Between a chiller's top cover and its filler neck there is a gap through which spilled glycol could reach the inside. This part closes it and carries the loose lid. On the neck's axis, measured from the cover's top face: the cover is 1.2 mm thick with a 52 mm hole; the neck, a steel tube of 48 mm bore, has its rim 3 mm down and may stand slightly off centre. The lid has a 43.4 mm plug reaching 12 mm below a 46.6 mm shoulder, on which it rests, and a rim of 61.6 mm inside diameter that ends 2 mm above the shoulder. The lid is lifted at every filling and must not pull this part out. Temperatures run from -20 to 35 °C. We need 1,000 a year.

Sealing to a neck that may be off centre calls for something soft, and glycol and cold point to EPDM. It is moulded in one piece; the soft ribs give way as it is pulled from the mould, so they need no slides.

A flat flange, 61 mm across and 1.2 mm thick, covers the 52 mm hole with 4.5 mm to spare all round and stays hidden under the lid. The sleeve goes 14 mm down, which puts 11 mm of it inside the neck. Two ribs of 49 mm diameter press into the 48 mm bore, 0.5 mm per side. They grip and seal while the wall between them, at 48.2 mm, barely touches, so the collar can still be pushed in by hand. The sleeve's end narrows to 47.2 mm as a lead-in.

The 44 mm mouth leaves the lid's plug 0.3 mm all round. It lifts out freely, and its shoulder rests on the rubber.

The model, in build123d:

```python
"""Collar. Origin: on the cover. Two ribs on its sleeve grip the filler neck."""

from build123d import *

COLLAR_D = 61
COLLAR_T = 1.2
COLLAR_BORE = 44
NECK = (51, 1.5)


def turned(*profile):
    """A solid of revolution about z, from (radius, z) corners."""
    with BuildPart() as piece:
        with BuildSketch(Plane.XZ):
            Polygon(*profile, align=None)
        revolve(axis=Axis.Z)
    return piece.part


r, bore = NECK[0] / 2 - NECK[1], COLLAR_BORE / 2
sleeve = [(bore + 0.5, -5), (bore + 0.6, -14), (r - 0.4, -14), (r + 0.5, -11.5), (r + 0.1, -10), (r + 0.5, -7.5), (r + 0.1, -6), (r + 0.1, 0)]

result = turned(*sleeve, (COLLAR_D / 2, 0), (COLLAR_D / 2 - 0.5, COLLAR_T), (bore, COLLAR_T))
```
